This cap holds two swinging propeller blades on a small drone's hub, and comes off when a blade is replaced.

Datum: shaft axis at mid-thickness of the blade roots, z up, mm.
- Hub pins: 3.1 across at x ±7, tops at z 1.4, each with a hole for a 1.4 x 4 screw, head 2.7 across and 1.2 high.
- Blade roots: tops at z 1.0; they must turn freely. Beyond 7 from its pin a blade rises above its root.
- Centre: a 5.0 post up to z 1.1, then a nut 3.2 across flats up to z 2.9 and a thread end at z 3.5. The nut is tightened with the cap on, by a socket 5.4 across.
- Each blade lifts 0.25 N, about 35 outboard of its pin, and pulls outward with 10 N.
- Speed 7,300 rpm; nothing may stand proud to catch hair.
- Yearly need: 200,000.

Nut, thread and screw heads must all sit below the surface, and the thread ends at 3.5 mm, so the cap's top is at 4 mm. It is an ABS moulding 23 x 9 mm with round ends, which stays within 4.5 mm of each pin and clear of the rising blades.

A 5.6 mm hole through the middle admits the socket. Two 5.4 mm recesses sink the screw heads; 1.5 mm of plastic stays between hole and recess.

Underneath, sockets 0.3 mm deep fit over the pins with 0.1 mm of play. They hold the pins' tops against the blades' outward pull. They also rest on the pins, so tightening can't pinch the roots, which keep 0.1 mm above them. Under each head 1 mm of material remains. The blade's lift pries with only 0.25 x 35 = 9 N·mm, which the 2.9 mm deep cap takes easily.

CAD program (OpenSCAD, mm):

```openscad
// Hub cover.

$fn = 96;

DRAFT = 0.6;
SMALL_CLEAR = 1.6;
PIN_X = 7;
PIN_D = 3.1;
HUB_L = 23;
HUB_W = 9;
RECESS_D = 5.4;
BLADE_Z = 52;
COVER_Z = 53.1;
RECESS_Z = 54.4;
HUB_TOP = 56;
eps = 0.01;

under = COVER_Z - BLADE_Z;
seat = RECESS_Z - BLADE_Z;
top = HUB_TOP - BLADE_Z;
pins = [PIN_X, -PIN_X];

module oblong(length, width) {
    hull()
        for (side = [-1, 1])
            translate([side * (length - width) / 2, 0])
                circle(d = width);
}

// An oblong block, drawn in by the draft on its way up, with a rounded top edge.
module block(length, width, z0, z1, draft, round_r) {
    tip = width / 2 - (z1 - z0) * tan(draft);
    arc_x = tip - round_r * tan(45 - draft / 2);
    steps = 24;
    profile = concat(
        [[0, z0], [width / 2, z0]],
        [for (i = [0:steps])
            let (a = draft + (90 - draft) * i / steps)
            [arc_x + round_r * cos(a), z1 - round_r + round_r * sin(a)]],
        [[0, z1]]
    );
    hull()
        for (side = [-1, 1])
            translate([side * (length - width) / 2, 0, 0])
                rotate_extrude()
                    polygon(profile);
}

// Round cored holes, d across at z0 and narrower at z1 below it.
module post(xs, d, z0, z1, draft = DRAFT) {
    for (x = xs)
        translate([x, 0, z1])
            cylinder(h = z0 - z1, r1 = d / 2 - (z0 - z1) * tan(draft), r2 = d / 2);
}

module bore(xs, d, z0, z1) {
    for (x = xs)
        translate([x, 0, z0])
            cylinder(h = z1 - z0, d = d);
}

difference() {
    block(HUB_L, HUB_W, under, top, 2, 0.5);
    translate([0, 0, top - 0.4])
        linear_extrude(height = 0.4 + eps)
            oblong(HUB_L - 2.3, HUB_W - 2.3);
    post(pins, RECESS_D, top, seat, 2);
    post([0], RECESS_D + 0.2, top, under - eps);  // takes the nut and its driver
    bore(pins, PIN_D + 0.1, under - eps, under + 0.3);
    bore(pins, SMALL_CLEAR, under - eps, seat + eps);
}
```
